This is the rear half of a wall-mounted energy meter. It carries the whole 1.1 kg, or 11 N. Millimetres from centreline (x), foot (y) and wall (z):

- M5 wall screws: (±60.5,11), heads 10.
- Hanger, 24 wide, from y 183 past the top edge: seat z 6.5, screws (±6,189).
- Cover: joint z 50; 170 wide over y 57.5–220, 163 wide down to 38.5. M4 screws (±79,212.5), (±73,31.5). Sponge 2 x 2.5, 1.1 inside the outline less 15-radius top corners.
- Terminal cover: M4 (±73,16.5).
- Heat-set inserts for these six M4 screws: M4 x 8, 5 across under the knurl, flush with z 50.
- Terminal block: 133.7 wide; end wedges 3.4 thick at z 2.5, from y 37.65. Terminals end at y 41, x −48,−38,−28,−16,−6,4,16,26,36,48; leads z 15.5.
- Transformer feet: z 14.25, y 95.5, x −38,−6,26.
- Board undersides: z 20, (−51/40,103/208); z 33, (−22/42,72); z 55.9, (−61/57,76), (−61/50,130/203).
- Cable clips: (−22/10,62.5,18.7), (−25.5,87,27.7), (50.5,142,42.95).
- Hanger, transformers, boards and clips: tapping screws 2.9 x 9.5.

Inside: 380 V, no earth, IP51. 50,000 yearly.

So many mounting points at 50,000 a year call for injection moulding. PC V0 suits a shell that has to insulate live parts from the wall. Its walls are 2.5 mm.

Sixteen pillars carry boards and cable clips. They are 7 mm across at the top and cored from the back, which leaves walls of about 1.7 mm; solid, the tallest would be nearly 9 mm thick at its root and would sink. Each core stops 11 mm below the top and each screw hole is 9 mm deep, so 2 mm of plastic still separates screw and wall. The hanger's screw holes are blind too.

The flange overhangs the side wall by 1.8 mm. The sponge's groove starts 1.1 mm inside the outline, so without the overhang it would break through the side.

Paired ribs at each side take the terminal block's wedges with 0.05 mm clearance per face. Behind each terminal a rib stops it when a wire is pushed in. These ribs end at z 10, below the soldered leads.

The part in build123d (millimetres):

```python
"""Base."""

import math
from build123d import *

ADD, CUT = Mode.ADD, Mode.SUBTRACT
SIDES = (-1, 1)
HALF = 85
HEIGHT = 220
WALL, DRAFT, RIB_DRAFT, SHUT_OFF = 2.5, 1, 0.5, 3
RIM, FLANGE, LEDGE = 50, 4, 1.8  # joint of base and cover; the base's flange, and its overhang
SEAM = 38.5
SHOULDER = 57.5
WAIST = 81.5
NOTCH = 15
SIDE_R = 7
TOP_R = 4
FOOT_R = 11
CORNERS = [(s * HALF, HEIGHT) for s in SIDES]
GROOVE = (1.1, 3.1)
GROOVE_H = 2.5
BAY, BAY_FOOT = 67, 3.8  # terminal bay: half width, lower end
SILL, SILL_HALF = 6.5, 64.2
WALL_HOLES = [(s * 60.5, 11) for s in SIDES]  # ISO 273 clearance for M5
PILOT = 2.4
CASE_SCREWS = [(s * 79, 212.5) for s in SIDES]
HOOD_SCREWS = [(s * 73, 16.5) for s in SIDES]
EAR_SCREWS = [(x, 31.5) for x, _ in HOOD_SCREWS]
HANGER_W = 24
HANGER_T = 2
HANGER_TOP = HEIGHT + 7
HANGER_FOOT = 183
JOGGLE = 4.5
HANGER_SCREWS = [(s * 6, 189) for s in SIDES]
SEAT = 69
KEY_FLANGE = 1.5
STEM_L = 2
KEY_PLAY = 0.5
SWITCH_H = 5
KEY_Z = SEAT - WALL - KEY_FLANGE
POLE_PITCH, PHASES, NEUTRAL = 10, [-38 + 32 * k for k in range(3)], 48
POLES = [x + k * POLE_PITCH for x in PHASES for k in (-1, 0, 1)] + [NEUTRAL]
TERMINAL_L = 29
TERMINAL_Y = 12
TERMINAL_Z = 6
BORE_H = 4
COLLAR_Y = 8
TAIL_H = 9.5
BULKHEAD = SEAM - 0.8
BLOCK_GATE = (0, SEAM - 0.7)
LEAD_Z, TAIL_Y = TERMINAL_Z + TAIL_H, TERMINAL_Y + TERMINAL_L
CT_Y = 79.5
CT_FOOT = 16
CT_SCREWS = [(x, CT_Y + CT_FOOT) for x in PHASES]
PCB_T = 1.6
POWER_Z = 20
POWER_SCREWS = [(x, y) for x in (-51, 40) for y in (103, 208)]
PORT_Z = 33
PORT_SCREWS = [(-22, 72), (42, 72)]
MAIN_TOP = KEY_Z - STEM_L - KEY_PLAY - SWITCH_H
MAIN_SCREWS = [(-61, 76), (57, 76)]
FRAME_SCREWS = [(x, y) for x in (-61, 50) for y in (130, 203)]
LOOM_Y, LOOM_Z, PHASE_GAPS = 55, 22, [x + 16 for x in PHASES[:2]]
STRAP_T = 0.8
STRAP_REACH = 7.5
CABLE_CLIPS = {  # middle of the eye, way to the screw, bore
    "left": ((PHASE_GAPS[0], LOOM_Y, LOOM_Z), 90, 5), "right": ((PHASE_GAPS[1], LOOM_Y, LOOM_Z), 90, 5), "upper": ((-33, 87, 31), 0, 5), "bus": ((43, 142, 45), 0, 2.5)}


def span(x0, x1, y0, y1, r=0, grow=0, mode=ADD):
    """A rectangle by its edges."""
    size = (abs(x1 - x0) + 2 * grow, abs(y1 - y0) + 2 * grow)
    with Locations(((x0 + x1) / 2, (y0 + y1) / 2)):
        return RectangleRounded(*size, r, mode=mode) if r else Rectangle(*size, mode=mode)


def rise(z0, z1, taper=DRAFT, mode=ADD, sketch=None):
    """Extrudes the sketch from z0 to z1, narrowing by the draft."""
    body = extrude(sketch, amount=abs(z1 - z0), taper=taper, mode=Mode.PRIVATE)
    add(Pos(0, 0, z0) * (body if z1 > z0 else body.mirror(Plane.XY)), mode=mode)


def pad(x0, x1, y0, y1, z0, z1, r=0, taper=DRAFT, mode=ADD):
    """A drafted pad or pocket."""
    with BuildSketch() as plan:
        span(x0, x1, y0, y1, r)
    rise(z0, z1, taper, mode, plan.sketch)


def posts(places, d, z0, z1, taper=RIB_DRAFT, mode=ADD):
    """Drafted round bosses or holes."""
    with BuildSketch() as plan, Locations(*places):
        Circle(d / 2)
    rise(z0, z1, taper, mode, plan.sketch)


def polar(r, angle):
    return Vector(r, 0).rotate(Axis.Z, angle)


def case_outline(inset):
    with BuildSketch() as plan:
        span(-HALF, HALF, SHOULDER, HEIGHT, grow=-inset)
        span(-WAIST, WAIST, SEAM, HEIGHT, grow=-inset)
        with Locations(*CORNERS):
            Circle(NOTCH + inset, mode=CUT)
    return plan.sketch


def rim_band(outer, inner):
    return case_outline(outer) - case_outline(inner)


def clip_seats():
    return [Vector(eye) + polar(STRAP_REACH, way) - (0, 0, bore / 2 + STRAP_T) for eye, way, bore in CABLE_CLIPS.values()]


def bay_mouth():
    """The terminal bay's open end leans back toward the wall."""
    return Plane((0, BAY_FOOT, RIM), z_dir=Vector(0, 1, 0).rotate(Axis.X, SHUT_OFF))


def base_form(t):
    """The base's outside (t = 0), or the room in it (t = WALL)."""
    with BuildPart() as form:
        with BuildSketch() as plan:
            add(case_outline(LEDGE + t))
            span(-BAY - WALL + t, BAY + WALL - t, -t, SHOULDER)
            fillet(plan.vertices().filter_by_position(Axis.Y, SHOULDER + 10, HEIGHT), SIDE_R - t)
        rise(RIM, t)
        fillet(form.edges().group_by(Axis.Z)[0].filter_by_position(Axis.Y, SHOULDER + 10, HEIGHT), TOP_R - t)
        half = HANGER_W / 2 + 0.5 + t
        pad(-half, half, HANGER_FOOT - 1 - t, HANGER_TOP, 0, JOGGLE + HANGER_T + t, r=1 + t, mode=CUT)
    return form.part


with BuildPart() as base:
    add(base_form(0))
    with BuildSketch() as flange:
        span(-HALF, HALF, SHOULDER, HEIGHT)
        span(-WAIST, WAIST, BAY_FOOT, SHOULDER)
        fillet(flange.vertices().group_by(Axis.Y)[0], FOOT_R - WALL)
        fillet(flange.vertices().group_by(Axis.Y)[-1], SIDE_R)
    rise(RIM, RIM - FLANGE)
    posts(CASE_SCREWS + EAR_SCREWS + HOOD_SCREWS, 9.6, RIM, RIM - 11, DRAFT)
    add(base_form(WALL), mode=CUT)
    split(bisect_by=bay_mouth())
    posts(CASE_SCREWS + EAR_SCREWS + HOOD_SCREWS, 5.05, RIM, RIM - 9, mode=CUT)
    rise(RIM, RIM - GROOVE_H, 0, CUT, rim_band(*GROOVE))
    # Grooves for the terminal block
    for s in SIDES:
        for y in (BULKHEAD - 2.5, SEAM + WALL + 0.1):
            pad(s * (BAY - 3.5), s * (BAY + 1), y, y + 2.4, WALL, RIM - FLANGE - 0.2, taper=RIB_DRAFT)
    # Pillars for the boards and the cable clips, cored from the back; bosses for transformers and hanger
    for places, top in ((MAIN_SCREWS + FRAME_SCREWS, MAIN_TOP - PCB_T), (PORT_SCREWS, PORT_Z), (POWER_SCREWS, POWER_Z), *[([(p.X, p.Y)], p.Z) for p in clip_seats()]):
        root = 7 + 2 * (top - WALL) * math.tan(math.radians(DRAFT))
        posts(places, root, WALL, top, DRAFT)
        posts(places, root - 3.4, 0, top - 11, DRAFT, CUT)
        posts(places, PILOT, top, top - 9, mode=CUT)
    posts(CT_SCREWS, 6.6, WALL, LEAD_Z - WALL / 2)
    posts(CT_SCREWS, PILOT, LEAD_Z, WALL + 1, mode=CUT)
    seat = JOGGLE + HANGER_T
    posts(HANGER_SCREWS, 6.6, seat + WALL, seat + 10.5)
    posts(HANGER_SCREWS, PILOT, seat, seat + 8.7, mode=CUT)
    posts(WALL_HOLES, 5.5, 0, WALL, 0, CUT)
    posts([BLOCK_GATE], 5, WALL, WALL - 0.8, 20, CUT)  # room for the stub of the block's sprue
    # Stops behind the terminals, props under the port board, a sill behind the terminal cover's slots
    for x in POLES:
        pad(x - 0.9, x + 0.9, TAIL_Y + 0.05, TAIL_Y + 6, WALL, TERMINAL_Z + BORE_H, taper=RIB_DRAFT)
    for x in PHASE_GAPS:
        pad(x - 1.2, x + 1.2, LOOM_Y - 8.5, LOOM_Y - 4.5, WALL, PORT_Z, taper=RIB_DRAFT)
    pad(-SILL_HALF, SILL_HALF, WALL + 0.2, COLLAR_Y - 0.5, WALL, 0)
    pad(-SILL_HALF, SILL_HALF, WALL + 0.2, BAY_FOOT + 1.2, WALL, SILL)

result = base.part
```
